Three folding blades and a motor meet in this part of a drone's propeller.

- Motor: flat top, 62 mm across, with a 12 mm spigot, 5.5 mm high, and three M4 threads, 10.5 mm deep, on an 18 mm radius. Outside the flat it slopes down evenly, to 6 mm lower at 100 mm across.
- Blades: three pivots on a 44 mm radius, midway between the motor's screws. Each is a 6 mm shoulder bolt with an M5 thread 8 mm long.
- Each blade's eye is 27 mm across and 11 mm thick, on a 1 mm washer 22 mm across.
- A 3 mm plate above steadies the bolts' upper ends. It must be held 14 mm above the face that the washers lie on, by the motor's M4 × 35 screws.
- Blades swing 110 degrees one way and 121 the other.
- Loads at 3,900 rpm: 3.3 kN outward per blade, 276 N of thrust, 12 N m.
- 600 a year; outdoors, well balanced.

The blades' pull settles the material. Each bolt's shoulder is let 3 mm into the hub, so that the shoulder takes the side load and the thread does not. The blade's middle lies 8 mm above the seat's middle and the upper plate's 17 mm, so the plate takes nearly half of the pull. But the bolt presses hardest on the seat's edge, so the seat is reckoned with all of it: 3,300 N / (6 × 3 mm) = 183 MPa. That is too near the yield of 6061, but comfortable for 7075-T6. The propeller must never run without the plate: 3,300 N × 8 mm = 26 N m would then bend the 6 mm shoulder with over 1,200 MPa, and even a class 12.9 bolt yields at about 1,100.

The body is a 9 mm thick star with arms 22 mm wide. Beside the bolt, 3,300 / (16 × 9) = 23 MPa. Below the recess, 6 mm remain for the M5 thread. The bolt's last 2 mm stand out underneath, where the motor's top has sloped down by at least 3.3 mm, so they clear it by 1.3 mm.

Three 11 mm posts, 14 mm high and in one piece with the star, carry the upper plate. The motor's screws pass through them, and 35 - 3 - 14 - 9 leaves 9 mm in the motor.

It is milled from plate with all holes drilled from one side, which keeps the pivots true to the reamed 12 mm centre.

CAD program (CadQuery, mm):

```python
"""Hub."""

import math
import cadquery as cq

MOTOR_SHAFT = 12
PIVOT_R, POST_R, POST_D = 44, 18, 11
HUB_T = 9
HUB_GAP = 14
HUB_END = 11
PIVOT_PILOT = (6.02, 3)
M4_CLEAR = 4.5
PIVOT_THREAD = 5  # Threads stand at their major diameter


def hub_outline():
    star = cq.Workplane("XY").circle(POST_R + POST_D / 2 + 1.5).extrude(HUB_T)
    arm = cq.Workplane("XY").center(PIVOT_R / 2, 0).slot2D(PIVOT_R + 2 * HUB_END, 2 * HUB_END).extrude(HUB_T)
    for a in (0, 120, 240):
        star = star.union(arm.rotate((0, 0, 0), (0, 0, 1), a))
    return star.edges("|Z").filter(lambda e: 20 < math.hypot(e.Center().x, e.Center().y) < 30).fillet(8)


posts = (
    cq.Workplane("XY", origin=(0, 0, HUB_T))
    .polarArray(POST_R, 60, 360, 3)
    .circle(POST_D / 2)
    .extrude(HUB_GAP)
)

hub = (
    hub_outline()
    .union(posts)
    .copyWorkplane(cq.Workplane("XY", origin=(0, 0, HUB_T + HUB_GAP)))
    .polarArray(POST_R, 60, 360, 3)
    .hole(M4_CLEAR, HUB_T + HUB_GAP)
    .copyWorkplane(cq.Workplane("XY", origin=(0, 0, HUB_T)))
    .hole(MOTOR_SHAFT, HUB_T + 1)
    .copyWorkplane(cq.Workplane("XY", origin=(0, 0, HUB_T)))
    .polarArray(PIVOT_R, 0, 360, 3)
    .cboreHole(PIVOT_THREAD, *PIVOT_PILOT, HUB_T + 2)
)

result = hub
```
